Chain slack in a pipe facer is taken up by an idler on a 220 mm arm inside the chain case, and this stud is the arm's pivot: from outside the closed case a fitter turns it to swing the arm, then locks it. The arm is 7.94 mm thick with a 16.2 mm hole, and from its outer face the stud passes through 27 mm of housing, in a 20.5 mm hole widened to 36 mm over the first 8 mm, to a pad on which a washer 4.76 mm thick with a 21 mm bore lies. It holds only the tension of the chain's slack run, works outdoors at -10 to 45 °C, and is needed 200 times a year.

Arm and stud have to turn as one, so the stud is welded into the arm. That is why it is S355, which welds readily. It is turned with a 16 mm spigot as long as the arm is thick, and a shoulder that sets it square. The weld bead finds room in the widened hole.

A 20 mm shank turns in the 20.5 mm hole. The outer 32 mm are threaded M20, and a nut there clamps the arm against the housing. The thread starts level with the pad, and its relief, 16.4 mm in diameter and 6 mm long, lies inside the hole, so the nut can always pull tight.

Washer and nut take up about 23 mm, and the last 9 mm stand free. In that end is an 8 mm hexagon socket, 8 mm deep, so a key can hold the arm while the nut is tightened. A deeper pilot hole gives the broach's chips somewhere to go.

The part in build123d (millimetres):

```python
"""Tensioner stud, along z with its threaded end up. The arm's outer face lies at z = -3, the housing's pad at z = 24."""

from build123d import *

STUD_D = 20
STUD_TIP = 56
STUD_KEY = 8
STUD_BOSS_Z = -3
STUD_SPIGOT_D = 16
STUD_THREAD = 32
STUD_RELIEF, STUD_PILOT = (16.4, 6), (8.1, 11)  # diameter, length
ARM_T = 7.94
UP = (Align.CENTER, Align.CENTER, Align.MIN)
DOWN = (Align.CENTER, Align.CENTER, Align.MAX)


def ring(bore, outside, height):
    with BuildPart() as body:
        Cylinder(outside / 2, height, align=UP)
        Hole(bore / 2)
    return body.part


def level(shape, z):
    """The shape's flat faces at this height."""
    return shape.faces().filter_by(Plane.XY).filter_by_position(Axis.Z, z - 0.01, z + 0.01)


with BuildPart() as stud:
    with Locations((0, 0, STUD_TIP)):
        Cylinder(STUD_D / 2, STUD_TIP - STUD_BOSS_Z, align=DOWN)  # M20 at the outer end
    chamfer(level(stud, STUD_TIP).edges(), 2)
    with Locations((0, 0, STUD_BOSS_Z)):
        Cylinder(STUD_SPIGOT_D / 2, ARM_T, align=DOWN)  # welded into the arm
    with Locations((0, 0, STUD_TIP - STUD_THREAD - STUD_RELIEF[1])):
        add(ring(STUD_RELIEF[0], 2 * STUD_D, STUD_RELIEF[1]), mode=Mode.SUBTRACT)
    # A key in this socket swings the idler into the chain's slack run
    with Locations((0, 0, STUD_TIP)):
        Cylinder(STUD_PILOT[0] / 2, STUD_PILOT[1], align=DOWN, mode=Mode.SUBTRACT)
    with BuildSketch(Plane.XY.offset(STUD_TIP)):
        RegularPolygon(STUD_KEY / 2, 6, major_radius=False)
    extrude(amount=-STUD_KEY, mode=Mode.SUBTRACT)

result = stud.part
```
